The rotor needs a tail end that closes its turbine stack and runs in the rear bearing. No power leaves here, but 515 kN of rotor weight does, at 3,000 rpm.

Datum: the rear clamped face of the last turbine wheel; distances run rearward. That wheel has a 660.08 mm pilot, 12 mm long. Twelve studs, 91.9 mm thick at radius 420 mm, carry M90 thread from 125 to 325 mm, and their nuts pull 2.6 MN each. The shaft goes on 100 K warmer and must support the studs at speed. The last buckets' roots end 50 mm ahead of the datum, at radii 920 to 1,010 mm; gas pushes them rearward, and they must stay in.

The bearing's centre lies at 760 mm, with pads 340 mm wide for a 560 mm journal. An oil seal for the same diameter is centred at 405 mm. The fixed hub round the shaft narrows to radius 996 mm at 150 mm, and a cover closes the bearing's housing at 1,160 mm. Cooling air surrounds the shaft. Twelve a year.

One turned forging joins a wide disc to a journal. The disc reaches radius 985 mm because its rim has to stand behind the last buckets' roots; it projects forward to within 0.1 mm of them.

At that size the spin governs. A plain solid disc sees 0.41 x 7,850 kg/m³ x (314 rad/s x 0.985 m)² = 310 MPa at its centre, and even a small bore would double that. So the shaft is solid, in 34CrNiMo6, which hardens deep.

The stud holes cannot be avoided, and the stress peaks there. At their radius the plain disc sees 278 MPa round the shaft and 254 MPa outward, which makes 3 x 278 - 254 = 580 MPa at a hole's edge, before the studs' own push. This steel yields at about 600 MPa in such a thickness, so there is next to nothing in hand: the holes' edges must be rounded and polished, and their fatigue life worked out with the studs' push, before the shaft is made.

The disc is 150 mm thick under the nuts, so they sit on the studs' thread. Further out it is relieved to 110 mm. The stud holes are 93 mm at radius 419.5 mm: warm, they centre on the studs, and cold, they back them from outside.

The journal, 560 mm in diameter and 710 mm long, serves both bearing and seal. The pads carry 515 kN / (560 x 340 mm) = 2.7 MPa. Bending beside the disc is only 515 kN x 610 mm / 19.2 million mm³ = 16 MPa.

The model, in OpenSCAD:

```openscad
// Rear shaft. x runs forward along the shaft; the brief's datum, the last wheel's clamped face, lies at x = LAST_HUB = -3470.

$fn = 96;
eps = 0.1;

// Last row of buckets
BUCKET_X = -3300;
BUCKET_WIDTH = 240;

COVER_R = 985;
PILOT_R = 330;
PILOT_L = 12;
CLAMP_R = 510;
TIE_R = 420;
TIES = 12;
TIE_SOCKET_D = 92;
TIE_HOLE = TIE_SOCKET_D + 1;
TIE_HOLE_R = TIE_R - 0.5;  // a wheel warmed by 100 K slides on with 0.5 all round; once cold, it backs the bolts as they are flung outward
STACK_REAR = -3620;
STUB_R = 290;
STUB_FILLET = 30;
HUB_SWELL = 50;
JOURNAL_R = 280;
SHAFT_END = -4520;

LAST_RIM = BUCKET_X - BUCKET_WIDTH / 2 - 0.1;
LAST_HUB = BUCKET_X - BUCKET_WIDTH / 2 - HUB_SWELL;

// Even angles round the shaft, the first half a pitch from zero.
function spaced(count) = [for (k = [0 : count - 1]) 180 / count + 360 * k / count];

// Points along an arc, from one angle to another.
function arc(x, y, r, from, to, steps = 24) =
    [for (i = [0 : steps]) let (a = from + (to - from) * i / steps) [x + r * cos(a), y + r * sin(a)]];

// The front of a wheel, from the bore out to its clamped face.
function pilot_recess(x, bore_r) =
    [[x - PILOT_L - 3, bore_r], [x - PILOT_L - 3, PILOT_R], [x, PILOT_R]];

// Points are [x along the shaft, radius].
REAR_SHAFT_SECTION = concat(
    pilot_recess(LAST_HUB, 0),
    [
        [LAST_HUB, CLAMP_R + 30],
        [LAST_HUB - 40, 660],
        [LAST_HUB - 40, 880],
        [LAST_RIM, 940],
        [LAST_RIM, COVER_R],
        [LAST_RIM - 150, COVER_R],
        [STACK_REAR, 940]
    ],
    arc(STACK_REAR - STUB_FILLET, STUB_R + STUB_FILLET, STUB_FILLET, 0, -90),
    [
        [-3700, STUB_R],
        [-3800, JOURNAL_R],
        [SHAFT_END + 10, JOURNAL_R],
        [SHAFT_END, JOURNAL_R - 10],
        [SHAFT_END, 0]
    ]
);

// A section turned about the shaft.
module ring(points) {
    rotate([0, 90, 0])
        rotate_extrude($fn = 360)
            polygon([for (p = points) [p[1], p[0]]]);
}

module tie_holes(front, rear) {
    for (angle = spaced(TIES))
        rotate([angle - 90, 0, 0])
            translate([rear - eps, 0, TIE_HOLE_R])
                rotate([0, 90, 0])
                    cylinder(d = TIE_HOLE, h = front - rear + 2 * eps);
}

difference() {
    ring(REAR_SHAFT_SECTION);
    tie_holes(LAST_HUB, STACK_REAR);
}
```
